In a gripper head, each gripper is raised and lowered by a cylinder that moves while its piston stands still; this part is that fixed piston, and 300 are needed a year. The bar above has an M5 thread with a 7 mm counterbore 2.3 mm deep, and air at 0.5 MPa arrives through the thread. Measured down from the bar's face, the moving block's top stops at 10 mm when raised and at 20 mm when lowered. Its bore is 12 mm, 14 mm deep, with a 0.5 mm chamfer at the mouth. The block runs on guide rods of its own, so the bore may stand 0.12 mm off this part's centre. A spring presses the raised block upwards with 23 N, and this part must stop it. A 9 × 1.5 mm O-ring seals the two. The air is dry and strokes run into millions.

The rods already guide the block, so this part must seal without guiding. Its body is 11.7 mm in the 12 mm bore. The 0.15 mm a side is more than the 0.12 mm of offset, and only the O-ring touches the bore.

It is turned from 303 stainless steel, with a 2.5 mm air way through the centre. The O-ring's groove is 9.5 mm in diameter, which squeezes the cord by a sixth, so that it still seals on the wide side. The dry air brings no oil, so the ring and the bore are put together with lithium grease.

The groove lies 0.9 mm from the lower end. With the block fully down, the groove's upper edge is still 0.3 mm inside the straight bore. With the block up, 0.3 mm remains below the end.

A 15 mm collar at 10 mm is the upper stop. Above it, two flats 9 mm apart take a spanner. A 7 mm pilot centres the part in the bar, and a relief groove lets the M5 thread run home. Sealant on the thread keeps the air in. The relief leaves a wall of only 0.7 mm round the air way, so the part is tightened to 1 N m; the 5 N m usual for an M5 steel screw would tear it there.

CAD program (CadQuery, mm):

```python
"""Plunger. z points up, and the bar's face is at z = BAR_LOW."""

import cadquery as cq

PLAY = 0.02
PLUNGER_PLAY = 0.3
BAR_LOW = -105
STATION_TOP = -115
CYLINDER_D = 12
PLUNGER_NECK, PLUNGER_FLATS, PLUNGER_COLLAR, COLLAR_T, PLUNGER_STUD, PLUNGER_LOW, PLUNGER_BORE = 11, 9, 15, 2, 8, -128.7, 2.5
PLUNGER_PILOT, PLUNGER_PILOT_L = 7, 2
SEAL_GROOVE_W = 2
SEAL_LAND = 0.9
PLUNGER_GLAND = 1.25  # from the bore to the groove's floor: the 1.5 mm cord is squeezed by a sixth, since the rods and not the bore centre the block


def rod(d, low, high):
    return cq.Workplane("XY", origin=(0, 0, low)).circle(d / 2).extrude(high - low)


def groove(d, start, width):
    """The ring that cuts a groove round the piece, down to the diameter d."""
    return cq.Workplane("XY", origin=(0, 0, start)).circle(PLUNGER_COLLAR).circle(d / 2).extrude(width)


PLUNGER_D, COLLAR_TOP, PILOT_TOP = CYLINDER_D - PLUNGER_PLAY, STATION_TOP + COLLAR_T, BAR_LOW + PLUNGER_PILOT_L
STUD_TOP = BAR_LOW + PLUNGER_STUD
PLUNGER_GROOVE, PLUNGER_RELIEF = (CYLINDER_D - 2 * PLUNGER_GLAND, PLUNGER_LOW + SEAL_LAND, SEAL_GROOVE_W), (3.9, PILOT_TOP, 1.6)

piston = rod(PLUNGER_D, PLUNGER_LOW, STATION_TOP).faces("<Z").edges().chamfer(0.3)
collar = rod(PLUNGER_COLLAR, STATION_TOP, COLLAR_TOP).edges("%CIRCLE").chamfer(0.3)
flats = cq.Workplane("XY", origin=(0, 0, COLLAR_TOP)).box(
    PLUNGER_COLLAR, PLUNGER_FLATS, BAR_LOW - COLLAR_TOP, centered=(True, True, False)
)
neck = rod(PLUNGER_NECK, COLLAR_TOP, BAR_LOW).faces(">Z").edges().chamfer(0.3).intersect(flats)
pilot = rod(PLUNGER_PILOT - PLAY, BAR_LOW, PILOT_TOP).faces(">Z").edges().chamfer(0.3)
stud = rod(5, PILOT_TOP, STUD_TOP).faces(">Z").edges().chamfer(0.6)

result = (
    piston.union(collar)
    .union(neck)
    .union(pilot)
    .union(stud)
    .cut(rod(PLUNGER_BORE, PLUNGER_LOW, STUD_TOP))
    .cut(groove(*PLUNGER_GROOVE))
    .cut(groove(*PLUNGER_RELIEF))
)
```
